Behind a robot's rotating camera head, a box holds a circuit board. The lid shuts it against dripping water and comes off to reach the board. Datum: the head's turning axis, x across, y backward, and the box's top face.

- The box's top face is flat from x −73 to 73 and y 80 to 196. On the +x side, beyond x 49, it also extends forward to y 62.
- The opening runs from x −64 to 64 and y 98 to 186. A 1.5 mm foam gasket lies round it in a 1 mm deep rebate.
- M3 threads in the box: (−66, 87), (−66, 189), (66, 189) and (66, 69).
- A drum of 57.5 mm radius, centred on the axis, rises 2 mm above the face.
- Camera pods and a wiper on one of them sweep past 10 mm above the face.
- White, to match the head. 40 a year.

The wiper passes 10 mm above the box, so the lid stays a flat sheet. At 2 mm thick it lies level with the drum's top, and with button-head screws the whole stands under 4 mm.

It is 5052, laser-cut and powder-coated white. There are no bends, and at 40 a year no tool. The outline follows the box's top, including the step forward on one side. Corners are rounded to 4 mm, with 2 mm at the tip of the inner step.

The lid bears directly on the metal round the opening. The gasket is squeezed from 1.5 to 1 mm by its rebate, so the fitter can't crush it. Four 3.4 mm holes take the M3 screws. The one at (66, 69) sits in the forward step, so the hole pattern fits only one way round.

CAD program (CadQuery, mm):

```python
"""Box lid. z = 0 lies 45 below the box's top face; x and y are the brief's."""

import cadquery as cq

THIN = 2
BOX_H = 45
BOX_HALF, BOX_Y, NECK_HALF, MOTOR_BAY_Y = 73, (80, 196), 43, 62  # behind the pan axis
BASE_SCREWS = [(0, -51), (-51, 0), (51, 0), (-66, 87), (-66, 189), (66, 189), (66, 69)]
CLEAR = {1.6: 1.8, 3: 3.4, 4: 4.5, 5: 5.5, 6: 6.6, 8: 9}  # ISO 273 medium

box_lid_screws = BASE_SCREWS[3:]

bay = NECK_HALF + 6
lid = (
    cq.Workplane("XY", origin=(0, 0, BOX_H))
    .polyline([
        (-BOX_HALF, BOX_Y[0]),
        (bay, BOX_Y[0]),
        (bay, MOTOR_BAY_Y),
        (BOX_HALF, MOTOR_BAY_Y),
        (BOX_HALF, BOX_Y[1]),
        (-BOX_HALF, BOX_Y[1]),
    ])
    .close()
    .extrude(THIN)
    .edges("|Z and (<X or >X)")
    .fillet(4)
    .edges(cq.selectors.NearestToPointSelector((bay, BOX_Y[0], BOX_H + THIN / 2)))
    .fillet(4)
    .edges(cq.selectors.NearestToPointSelector((bay, MOTOR_BAY_Y, BOX_H + THIN / 2)))
    .fillet(2)
    .faces(">Z")
    .workplane(origin=(0, 0, 0))
    .pushPoints(box_lid_screws)
    .hole(CLEAR[3])
)

result = lid
```
